A child of 20 kg stands in a rigid plastic foot shell. Design the layer under the left sole.

- The shell's floor is flat. Inside it is about 192 mm long, 77 mm wide at the ball and 45 mm at the heel, with a straight outer border. Its outline comes from the scan of the child's cast. Above the floor its walls lean in over the heel, by about 25 mm at the back; the instep is open.
- Two countersunk M4 screws lie flush in the floor, below the ankle. The fitter must be able to reach them.
- All 200 N may stand on this foot, a step a second.
- Sweat; the layer will be replaced as it packs down.
- Every thickness added here lifts the foot in its shell.
- 40 a year.

Spread over the whole sole, about 11,500 mm², 200 N is only 17 kPa. But at each step it lands on the heel first: on a patch some 40 mm across, about 1,260 mm², it is 160 kPa. The need is to take the hardness off a rigid floor without being squashed flat there.

Firm closed-cell foam sheet 3 mm thick does that; a soft foam would bottom out under the heel, and an open-celled one would soak up sweat. It separates the foot from the two screw heads and lifts it no more than it must. How fast it packs down under the heel has to be seen in use, so the piece is kept cheap to replace: a flat blank, cut from sheet with no forming.

The outline is that of the shell's inside at floor level, drawn in by 0.8 mm all round. With that gap the footbed lies flat and doesn't ride up the walls. It can't drop straight in, since the shell leans in over the heel: it is bent and pushed in heel first through the open instep, and comes out the same way to get at the screws. There are no holes over them, since a hole would leave a hard edge under the foot.

CAD program (FreeCAD, mm):

```python
"""Left footbed. z = 0 is its underside, on the shell's floor; the toes point to -y and the outer border to +x, and the heel's end lies about 8 mm in front of the origin.

Only the foot's outline at floor level shapes it.
"""

import math

import FreeCAD as App
import Part
from FreeCAD import Vector

FORK_T = 11
ANKLE_PAD_T = 3
SHOE_AT = (-26, 64, -89)
INSOLE_T = 2
FOOT_FLOOR = 7
FOOTBED_T = 3
FOOT_ROWS = [(0, -35.3, 35.3, -199, -7.7, 2.8, 0.3), (14, -36.4, 36.4, -198, -6.6, 2.8, 0.26), (27, -34, 33, -175, -7.5, 2.7, 0.2), (42, -32, 26, -135, -9, 2.6, 0.07), (60, -29.5, 20, -108, -20, 2.4, 0),
             (80, -28, 19, -94, -31, 2.3, 0), (110, -28, 19, -86, -35, 2.3, 0)]
BORDER_X, BORDER_Y, BORDER_TURN, BORDER_RISE = 29.5, -69, 8.5, (8, 56)  # the foot's outer border runs straight from heel to ball, and its side leans in to the ankle


def sin(degrees):
    return math.sin(math.radians(degrees))


def cos(degrees):
    return math.cos(math.radians(degrees))


def ease(value, start, end):
    t = min(max((value - start) / (end - start), 0), 1)
    return t * t * (3 - 2 * t)


def lesser(a, b, blend):
    """The smaller of two, with a smooth change from one to the other."""
    return (a + b - math.hypot(a - b, blend)) / 2


def through(rows, at):
    """The row at that place, on curves that pass through the given rows and never overshoot them."""
    k = min(max(sum(row[0] <= at for row in rows) - 1, 0), len(rows) - 2)

    def rate(i):
        return [(b - a) / (rows[i + 1][0] - rows[i][0]) for a, b in zip(rows[i], rows[i + 1])]

    def slope(i):
        return [2 * p * q / (p + q) if p * q > 0 else 0 for p, q in zip(rate(max(i - 1, 0)), rate(min(i, len(rows) - 2)))]

    h = rows[k + 1][0] - rows[k][0]
    t = (at - rows[k][0]) / h
    return [(1 + 2 * t) * (1 - t) ** 2 * a + t * (1 - t) ** 2 * h * p + t * t * (3 - 2 * t) * b + t * t * (t - 1) * h * q
            for a, b, p, q in zip(rows[k], rows[k + 1], slope(k), slope(k + 1))][1:]


def point(turn, z):
    """The foot's cast has a straight outer border, and lies on the pad at the ankle."""
    x0, x1, y0, y1, n, flare = through(FOOT_ROWS, z)
    r = (abs(sin(turn)) ** n + abs(cos(turn)) ** n) ** (-1 / n)
    x = (x0 + x1) / 2 + (x1 - x0) / 2 * r * sin(turn) * (1 + flare * r * cos(turn))
    y = (y0 + y1) / 2 - (y1 - y0) / 2 * r * cos(turn)
    border, pad = BORDER_X + (BORDER_Y - y) * math.tan(math.radians(BORDER_TURN)), -SHOE_AT[0] - FORK_T / 2 - ANKLE_PAD_T
    return Vector(lesser(x, border + (pad - border) * ease(z, *BORDER_RISE), 2), y, z)


def normal(turn, z):
    across = point(turn + 0.5, z) - point(turn - 0.5, z)
    up = point(turn, z + 0.5) - point(turn, z - 0.5)
    return across.cross(up).normalize()


def plan(z, out):
    points = []
    for t in range(0, 360, 10):
        p, n = point(t, z), normal(t, z)
        points.append(Vector(p.x, p.y, 0) + Vector(n.x, n.y, 0).normalize() * out)
    curve = Part.BSplineCurve()
    curve.interpolate(Points=points, PeriodicFlag=True)
    return Part.Wire(curve.toShape())


def footbed_face():
    return Part.Face(plan(INSOLE_T + FOOT_FLOOR, -0.8))


result = footbed_face().extrude(Vector(0, 0, FOOTBED_T))
Part.show(result)
```
